Close the top of a sealed capsule between a copper pole and the capsule's copper rim, leaving the pole free to move slightly as a 24 kN clamp squeezes it. Zero is the pole's downward-facing shoulder, between diameters of 42 and 47 mm, with a 0.2 mm radius at its inner corner; up is positive. The rim's upper side lies at −0.5 mm from its bore of 56 mm to 61 mm diameter, at +0.7 mm from 65 to 70 mm, and at +1.1 mm from 72 to 75 mm. A rubber collar round the pole reaches up to −0.7 mm, and a heat sink covers everything at +3.5 mm. The joint at the rim comes last and must be gas-tight without heating the silicone inside. Each year 20,000 capsules are closed.

A joint without heat means a cold pressure weld, and for that both rims must be soft copper. I stamp the lid from 0.5 mm oxygen-free strip, thin enough to flex between pole and rim.

The 42.4 mm hole clears the radius at the pole's shoulder, and the sheet is brazed flat under the shoulder. Its underside is then at −0.5 mm, 0.2 mm above the rubber collar.

At about 55.5 mm diameter the sheet steps up 1.2 mm to lie on the capsule's rim. From about 70 mm it steps up another 0.4 mm, matching the rim, and ends at 75 mm. The steps let the ring bend as the pole moves. The lid's highest point is +1.6 mm, 1.9 mm below the heat sink.

The sheet is nickel plated, with the weld land left bare.

The model, in build123d:

```python
"""Lid flange. Z = 0 is the sheet's underside round the hole, at -0.5 mm in the brief; up is the same."""

from build123d import *

BOSS_D = 42
SHOULDER_R = 0.2
SHEET, FORM_R = 0.5, 0.5
FLANGE_D, RIM_D, RIM_STEP, RIM_SLOPE = 75, 70, 0.4, 0.5
WELL_D, WELL_DEPTH, WELL_SLOPE = 55.5, 1.2, 0.3
HOLE_R = BOSS_D / 2 + SHOULDER_R
LID_PATH = [(HOLE_R, 0), (WELL_D / 2 - WELL_SLOPE / 2, 0), (WELL_D / 2 + WELL_SLOPE / 2, WELL_DEPTH), (RIM_D / 2, WELL_DEPTH),
            (RIM_D / 2 + RIM_SLOPE, WELL_DEPTH + RIM_STEP), (FLANGE_D / 2, WELL_DEPTH + RIM_STEP)]
path = LID_PATH

with BuildPart() as part:
    with BuildSketch(Plane.XZ):
        with BuildLine():
            FilletPolyline(*[(r, z + SHEET / 2) for r, z in path], radius=FORM_R + SHEET / 2)
        trace(line_width=SHEET)
    revolve(axis=Axis.Z)

result = part.part
```
